Behind the hatch of a coffee kiosk is a clear pickup box. Its back is a door that rises to let a robot set a cup in, and shuts before the customer's side opens. Design the door panel.

Datum: the customer opening's lower edge and centre line, seen from the front.

- Box walls: outer faces at x = ±85.5, ending 0.4 mm in front of the panel.
- Below: a groove in the tray, 5.8 mm wide and 6 mm deep, its top edges at y = 0 and bevelled 1.5 mm by 45 degrees.
- Above: a slot in the roof, also 5.8 mm wide and 175 mm long, from y = 186 to 191. It guides the panel all the way.
- Drive: a slide at x = -98, 18 mm wide, with M3 threads at y = 2 and 17 when shut. Stroke 140 mm up, 15 N rated.

Shut, it must stand a customer's push of 100 N. The cup should stay visible. Steam, splashes, several hundred strokes a day. We build 200 kiosks a year.

A 5.8 mm slot and groove suit a 5 mm sheet with 0.4 mm of play on each face. Clear acrylic shows the cup and is cut by laser in one pass, with two 3.4 mm holes drilled after. The sheet must be extruded: that is at most 5% over, or 5.25 mm, which still leaves 0.55 mm of play in all. Cast sheet may be 0.9 mm over, and would jam.

The panel is 171 mm wide, which covers both walls to their outer faces. It reaches from 5 mm inside the groove to 5 mm above the roof, 201 mm in all. Shut, it is therefore held at top and bottom. A push of 100 N in the middle of that 191 mm span gives 4,775 / 712 = 6.7 MPa and bends it 2.5 mm, too little to pull it out of the groove.

It weighs about 0.21 kg, so the slide lifts 2 N of its 15 N.

A tab at the lower left reaches out to the slide and is 29 mm high for the two screws. The bevels on the groove's edges lead the panel in, even if it is 5.25 mm thick and hangs 1.6 mm out of line; the rounded corners only take off the sharp points. One-sided drive means that the roof's slot must keep the free side in line.

The model, in CadQuery:

```python
"""Inner door. Shut, it stands in the tray's groove and the roof's slot; the tab at its foot is screwed to the slide."""

import cadquery as cq

SHELF_Y = -24
CUP_TRAY = (161, 128)
HOOD_T = 5
HOOD_Y = 186
INNER_SUNK = 5
SLIDE_AT = (-98, 98)
SLIDE = (18, 24, 18, 30)
CLEAR = {2.5: 2.9, 3: 3.4, 4: 4.5, 5: 5.5, 6: 6.6, 8: 9}

HOOD_X = CUP_TRAY[0] / 2 + HOOD_T
INNER_SCREWS = (8, 23)

top, tab, foot = HOOD_Y + 2 * HOOD_T, SLIDE_AT[0] - SLIDE[0] / 2, SHELF_Y + SLIDE[2]

result = (
    cq.Workplane("XY")
    .polyline([
        (HOOD_X, -INNER_SUNK),
        (HOOD_X, top),
        (-HOOD_X, top),
        (-HOOD_X, foot + SLIDE[3]),
        (tab, foot + SLIDE[3]),
        (tab, -INNER_SUNK),
    ])
    .close()
    .extrude(HOOD_T)
    .edges("|Z")
    .filter(lambda e: e.Center().x < 0 and e.Center().y < top / 2)
    .fillet(3)
    .edges("|Z and >Y")
    .fillet(4)
    .edges("|Z and >X and <Y")
    .fillet(2)
    .faces(">Z")
    .workplane(origin=(0, 0, 0))
    .pushPoints([(SLIDE_AT[0], foot + y) for y in INNER_SCREWS])
    .hole(CLEAR[3])
)
```
